A small robot hand has two equal fingers, half a turn apart about its axis. Hand shut, z from the wrist along the hand, y the closing direction, this finger at -y:

- Rail block: outer face x = 25, z 102.5 to 119.5, centre y = 9.1; four M2 threads 2.5 mm deep, 13 mm apart in y and 12 in z.
- Pinion on the axis: module 1.5, 18 teeth, 20°, z 115.5 to 123.
- Travel: 27 mm open, 1.5 mm past pad contact.
- Rubber pad: 17 x 17 x 6 mm, z 164.5 to 181.5, gripping face at y = 0.
- Back cover on the outside: rim to x = ±19, two 2.2 mm screws at x = 0, z = 141 and 156, put in from the pad's side.
- Palm: side walls, out to x = ±17, rise to z = 115. End walls, y = ±33.3 to ±35.3, rise to z = 120.6, but only to 115 where a rack passes: the +y one beyond x = 11.5 for this finger's, the -y one beyond x = -11.5 for the other's. A camera starts at x = 31.
- 18.5 N on the pad, 56 N at stall.
- Every gram loads the elbow. 40 a year.

The pad is on the hand's axis but the rail is beside it, and the two fingers must pass each other. That gives a cranked shape with a rack and hollows, which powder printing in PA12 makes in one piece.

A 4 mm cheek is screwed to the block, and a shoulder rests on the block's edge to help against tilting. The rack has nine teeth, thinned by 0.3 mm in all for printing tolerance.

From the cheek a haunch rises at x = 19.6, which lets the other finger's 19 mm rim pass with 0.6 mm to spare. It clears the palm's walls by the same amount. A gusset stiffens the corner where it turns in to the blade. The roots stand 1.5 mm back from the middle, so they meet only at the end of the squeeze.

The blade is 7 mm thick. Two pockets from behind leave a 1.5 mm floor and a 7 mm spine, which also takes the cover's screws, their heads sunk 3 mm.

CAD program (build123d, mm):

```python
"""Finger."""

import math
from functools import cache
from build123d import *

STROKE = 27
SQUEEZE = 1.5
PASSING = 0.6
CLEAR = {2: 2.4, 2.5: 2.9, 3: 3.4, 4: 4.5}
RAIL_L = 66
BLOCK_W = 17
BLOCK_L = 30.8
BLOCK_H = 8
BLOCK_HOLES = (13, 12)
PALM_X = 17
RAIL_Z, PALM_Y, END_TOP = 111, RAIL_L / 2 + 0.3, 120.6
MODULE = 1.5
TEETH = 18
RACK_BACKLASH = 0.3
GEAR_Z = 115.5
GEAR_W = 7.5
PITCH_R, GEAR_TOP = MODULE * TEETH / 2, GEAR_Z + GEAR_W
RACK_Y, RACK_BACK, CHEEK_T = (-5.75, 39), 18, 4
ROOT_X, ROOT_Y, HAUNCH_Z, HAUNCH_SLOPE = 13, SQUEEZE, 132, 7.5  # the fingers' roots meet at the end of the squeeze
BLOCK_Y = STROKE + BLOCK_L / 2 - PALM_Y  # the middle of this finger's rail block, with the hand shut
FINGER_Z, FINGER_TIP, FINGER_W, FINGER_R = 125, 182.5, (19, 17.5, 13), 7
PAD_T = 6
BLADE_T = 7
SHELL_SCREWS = (141, 156)
SHELL_SEAT = 4
POCKET_X, POCKET_Z, POCKET_FLOOR, SPINE_W = (14.5, 10.5), (137, 178), 1.5, 7  # the blade is hollow, to spare the elbow
DOWN = (Align.CENTER, Align.CENTER, Align.MAX)
X = Vector(1, 0, 0)
Y = Vector(0, 1, 0)


def facing(point, way):
    """A place at the point whose z looks that way."""
    way = Vector(way)
    return Plane(origin=point, x_dir=Y if abs(way.X) > 0.5 else X, z_dir=way).location


def holes(points, way, d, depth):
    """Round holes that open toward 'way' at the points."""
    with Locations(*[facing(p, way) for p in points]):
        Cylinder(d / 2, depth, align=DOWN, mode=Mode.SUBTRACT)


def block(xs, ys, zs, mode=Mode.ADD):
    """A box between two values on each axis."""
    with Locations((min(xs), min(ys), min(zs))):
        Box(*(abs(b - a) for a, b in (xs, ys, zs)), align=Align.MIN, mode=mode)


def both(half):
    return (-half, half)


BLOCK_TAPS = [(x, y, BLOCK_H) for x in both(BLOCK_HOLES[1] / 2) for y in both(BLOCK_HOLES[0] / 2)]
CHEEK_X = PALM_X + BLOCK_H
BLADE_Y = PAD_T + BLADE_T
CHEEK_SPOTS = [(CHEEK_X + CHEEK_T, BLOCK_Y + y, RAIL_Z + x) for x, y, _ in BLOCK_TAPS]


def finger_outline(start, less=0):
    """Lying flat: x across the finger, y along the hand."""
    side = [(w - less, y) for w, y in zip(FINGER_W, (start, 148, FINGER_TIP - less))]
    with BuildSketch() as face:
        with BuildLine():
            ThreePointArc(*side)
            Line(side[2], (-side[2][0], side[2][1]))
            ThreePointArc(*[(-x, y) for x, y in side[::-1]])
            Line((-side[0][0], start), side[0])
        make_face()
        fillet(face.vertices().group_by(Axis.Y)[-1], FINGER_R - less)
    return face.sketch


def finger_windows():
    """The two hollows beside a finger's spine."""
    with BuildSketch() as face:
        Polygon((SPINE_W / 2, POCKET_Z[0]), *zip(POCKET_X, POCKET_Z), (SPINE_W / 2, POCKET_Z[1]), align=None)
        fillet(face.vertices(), 2)
        mirror(about=Plane.YZ)
    return face.sketch


def side(y):
    """The place of a flat outline at -y, with its z looking toward -Y."""
    return Plane((0, -y, 0), X, -Y).location


@cache
def make_finger():
    """Blade, haunch and rack in one, with a cheek and a shoulder that sit on the rail block."""
    along, root, pitch = (RACK_Y[0], BLOCK_Y + BLOCK_L / 2), PITCH_R + 1.25 * MODULE, math.pi * MODULE
    slope, half = math.tan(math.radians(20)), (pitch / 2 - RACK_BACKLASH) / 2
    inner, outer, sole, heel = FINGER_W[0] + PASSING, CHEEK_X + CHEEK_T, GEAR_TOP + PASSING, END_TOP + PASSING
    with BuildPart() as finger:
        with BuildSketch(Plane.YZ.offset(inner)):  # the haunch passes beside the other finger
            Polygon((-BLADE_Y, heel), (along[1], heel), (along[1], GEAR_TOP), (0, HAUNCH_Z), (-BLADE_Y, HAUNCH_Z), align=None)
        extrude(amount=outer - inner)
        block((CHEEK_X, outer), along, (RAIL_Z - BLOCK_W / 2, GEAR_TOP))
        block((root, CHEEK_X), along, (RAIL_Z + BLOCK_W / 2, GEAR_TOP))
        with BuildSketch(Plane.XZ):
            Polygon((outer, RAIL_Z + BLOCK_W / 2), (outer, HAUNCH_Z), (outer - HAUNCH_SLOPE, HAUNCH_Z), align=None)
        extrude(amount=RAIL_L, both=True, mode=Mode.SUBTRACT)
        block((root, RACK_BACK), RACK_Y, (GEAR_Z, GEAR_TOP))
        block((root, inner), (-BLADE_Y, -ROOT_Y), (heel, HAUNCH_Z))
        block((-ROOT_X, root), (-BLADE_Y, -ROOT_Y), (sole, HAUNCH_Z))
        with BuildSketch(Plane.XY.offset(GEAR_TOP)):  # a gusset in the corner between root and haunch
            Polygon((root, -ROOT_Y), (inner, -ROOT_Y), (inner, PAD_T - 2 * SQUEEZE - PASSING), align=None)
        extrude(amount=HAUNCH_Z - 1 - GEAR_TOP)
        with BuildSketch(Plane.YZ):
            Polygon((-PAD_T, HAUNCH_Z), (-ROOT_Y, HAUNCH_Z), (-PAD_T, HAUNCH_Z + 5), align=None)
        extrude(amount=ROOT_X, both=True)
        extrude(side(PAD_T) * finger_outline(FINGER_Z, 1), BLADE_T, dir=-Y)
        extrude(side(BLADE_Y) * finger_windows(), BLADE_T - POCKET_FLOOR, dir=Y, mode=Mode.SUBTRACT)
        with BuildSketch(Plane.XY.offset(GEAR_Z)):
            with Locations(*[(PITCH_R, (k + 0.5) * pitch) for k in range(math.ceil(RACK_Y[0] / pitch), int(RACK_Y[1] / pitch))]):
                Polygon((-MODULE, slope * MODULE - half), (1.25 * MODULE, -half - 1.25 * slope * MODULE),
                        (1.25 * MODULE, half + 1.25 * slope * MODULE), (-MODULE, half - slope * MODULE), align=None)
        extrude(amount=GEAR_W)
        holes(CHEEK_SPOTS, X, CLEAR[2], CHEEK_T)
        holes([(0, -PAD_T, z) for z in SHELL_SCREWS], Y, 2.5, BLADE_T)
        holes([(0, -PAD_T, z) for z in SHELL_SCREWS], Y, 4.8, BLADE_T - SHELL_SEAT)
    return finger.part


result = make_finger()
```
